For launch, the rover's folded camera mast is pulled down on two seats, one each side of a release nut. Design the seat. It must stop the mast from sliding and let go without fail once the nut opens.

The seat stands on an aluminium bridge, 17 mm wide, over an M4 thread 9 deep. Heights count from the bridge's top. The mast brings a bare aluminium cone that points down: 15 across at 13.4 high, and 11 across at its flat end, 11.0 high. It leaves almost straight up. The nut is 17 across and its axis is 27 away.

Preload is 400 N over the pair. The mast's 1 kg sees 20 g, so 200 N across. Vacuum, and −115 to +80 °C. Four a year.

Release comes first. The cone's flank stands 40° off its axis, so it could jam only at a friction above 0.83. Bare metals can pass that in vacuum, once the launch has rubbed off their oxide, so a bare seat could hold the mast fast. The seat therefore has a bonded dry film of molybdenum disulphide, 0.01 thick, which keeps friction below about 0.3, little more than a third of what could jam it. Release is still to be tested in vacuum. Titanium against aluminium at least avoids two like metals seizing.

The same slope has to hold sideways. A 200 N push tries to lift the cones with 200 × 0.83 = 166 N, well under the 400 N preload.

The cup is turned from bar. Its seat runs from 16 across at the mouth, 14 high, to 10 across at 10.4. That is wider than the cone at the top and 0.6 deeper than its end, so only the flanks meet.

Below it a 10 bore takes an M4 × 12 countersunk screw, which centres the cup and reaches 7 into the bridge. The base is 16 across to stay on the 17 bridge. The outside flares to 19 at the mouth, which leaves a 1.5 rim there and 9 of air to the nut.

CAD program (build123d, mm):

```python
"""Stow cup."""

from build123d import *

CUP_H = 14
CUP_SLOPE = 1.2  # depth for each mm of radius: 40 degrees, which wedges only above a friction of 0.83
CLEAR = {2: 2.4, 2.5: 2.9, 3: 3.4, 4: 4.5, 5: 5.5}


def outline(points, plane=Plane.XY):
    """A polygon; a corner (x, y, r) is rounded."""
    with BuildSketch() as sketch:
        with BuildLine():
            Polyline(*[p[:2] for p in points], close=True)
        make_face()
        for x, y, r in (p for p in points if len(p) == 3):
            fillet(sketch.vertices().sort_by_distance((x, y, 0))[0], r)
    return plane * sketch.sketch


def turned(*steps):
    """Half the section of a round piece, from (diameter, z); a third number chamfers that corner."""
    points = [Vector(s[0] / 2, s[1]) for s in steps]
    cut = []
    for k, (p, step) in enumerate(zip(points, steps)):
        neighbours = (points[k - 1], points[(k + 1) % len(points)])
        cut += [p + (q - p).normalized() * step[2] for q in neighbours] if len(step) == 3 else [p]
    return outline([(p.X, p.Y) for p in cut], Plane.XZ)


# The conical seat gets a bonded dry film of molybdenum disulphide, 0.01 thick, which isn't drawn
with BuildPart() as cup:
    revolve(turned((CLEAR[4], 0), (16, 0, 0.3), (16, 5), (19, CUP_H), (16, CUP_H), (10, CUP_H - 3 * CUP_SLOPE), (10, 5), (8.96, 5), (CLEAR[4], 2.77)), Axis.Z)

result = cup.part
```
